This member closes the top of one end of a towed deep-sea sled's frame. It joins two upright stainless 316 corner angles, 65 mm tall, whose facing edges are 1,040 mm apart. Measure from mid-length, the frame's top and its outer end face. M8 bolts come through the end face at ±276 mm, 40 down (rack); ±160, 35 down (lamp stays); and ±32, 22 and 50 down (fin). Two more come down through the top at ±28, 35 inboard.

The rack's uprights stand with their faces 11 mm inboard of the end face, behind 6 mm packers, and end 8 mm below the top. In a proof lift the bridle squeezes the member end to end with 6.2 kN. It lives in seawater; we need two a year, interchangeable between bow and stern.

The bolts arrive on two faces at right angles, so I use an angle: one leg hangs in the end face, the other lies flat on top. It is 316, the same as the corners, and is welded between them.

A 65 x 65 x 5 section matches the corners' height. Its 5 mm wall and the 6 mm packer fill the 11 mm to the uprights, and the flat leg stays 3 mm above their tops. Where three holes nearly line up about 500 mm² is left, so 6.2 kN gives about 12 MPa. With a least second moment near 100,000 mm⁴, pinned buckling over 1,040 mm is near 180 kN, so the load does not set the section.

It is sawn square to 1,040 mm and drilled in a jig: eight 9 mm holes in the hanging leg, two in the flat one. The pattern is symmetrical about mid-length, and both rails carry all of it, so either fits either end.

The model, in build123d:

```python
"""Top end rail, drawn on end: z runs along it from mid-length, x inboard from the outer end face, y down from the frame's top."""

from collections import namedtuple
from build123d import *

CAGE_W = 1200
CAGE_H = 1050
POST = 80
RAIL, RAIL_T = 65, 5
PAD_T, SOLE_T, STUB_H = 22, 8, 30
CAGE_Z = PAD_T + SOLE_T + STUB_H
TOP_Z = CAGE_Z + CAGE_H
RAIL_HOLE = 35  # holes in a rail's flat leg, from its back
STAY_X = 160
STAY_Z = 1075
FIN_T = 12
FIN_HOLE = 26
STIFFENER_HOLE = 22
FIN_POST_TOP_Z = (1060, 1088)
RACK_X = 276
UPRIGHT_TOP_Z = 1070
X = Vector(1, 0, 0)
Y = Vector(0, 1, 0)
BOTH = (-1, 1)
CLEARANCE = {3: 3.4, 4: 4.5, 5: 5.5, 6: 6.6, 8: 9, 10: 11, 12: 13}
Bore = namedtuple("Bore", "at along d depth pitch through", defaults=(0, True))


def clear(at, along, m, depth):
    """A clearance hole for a metric screw."""
    return Bore(Vector(at), along, CLEARANCE[m], depth)


def tap_drill(hole):
    """Diameter and depth of the drill for a tapped hole."""
    return round((hole.d - hole.pitch) * 10 + 0.1) / 10, hole.depth + 3 * hole.pitch


def drill(holes):
    """Cuts the holes from the piece being built; threads are plain, at their major diameter."""
    cutters = []
    for hole in holes:
        mouth = Plane(hole.at, z_dir=hole.along)
        cutters.append(Solid.make_cylinder(hole.d / 2, hole.depth, mouth))
        if hole.pitch and not hole.through:
            core, depth = tap_drill(hole)
            cutters.append(Solid.make_cylinder(core / 2, depth, mouth))
    add(cutters, mode=Mode.SUBTRACT)


def angle_bar(w, h, wall, z0, z1, holes=()):
    """A length of angle: the corner on the z axis, the leg w along x and the leg h along y."""
    with BuildPart() as bar:
        with BuildSketch(Plane.XY.offset(z0)):
            Polygon((0, 0), (w, 0), (w, wall), (wall, wall), (wall, h), (0, h), align=None)
        extrude(amount=z1 - z0)
        if holes:
            drill(holes)
    return bar.part


END_RAIL_L = CAGE_W - 2 * POST
FIN_POST_X = FIN_T / 2 + FIN_HOLE
STIFFENER_X = FIN_T / 2 + STIFFENER_HOLE
TOP_END_HOLES = [clear((0, TOP_Z - z, s * x), X, 8, RAIL_T) for s in BOTH for x, z in [(RACK_X, UPRIGHT_TOP_Z), (STAY_X, STAY_Z), *[(FIN_POST_X, z) for z in FIN_POST_TOP_Z]]]
TOP_END_HOLES += [clear((RAIL_HOLE, 0, s * STIFFENER_X), Y, 8, RAIL_T) for s in BOTH]
length = END_RAIL_L
holes = TOP_END_HOLES

result = angle_bar(RAIL, RAIL, RAIL_T, -length / 2, length / 2, holes)
```
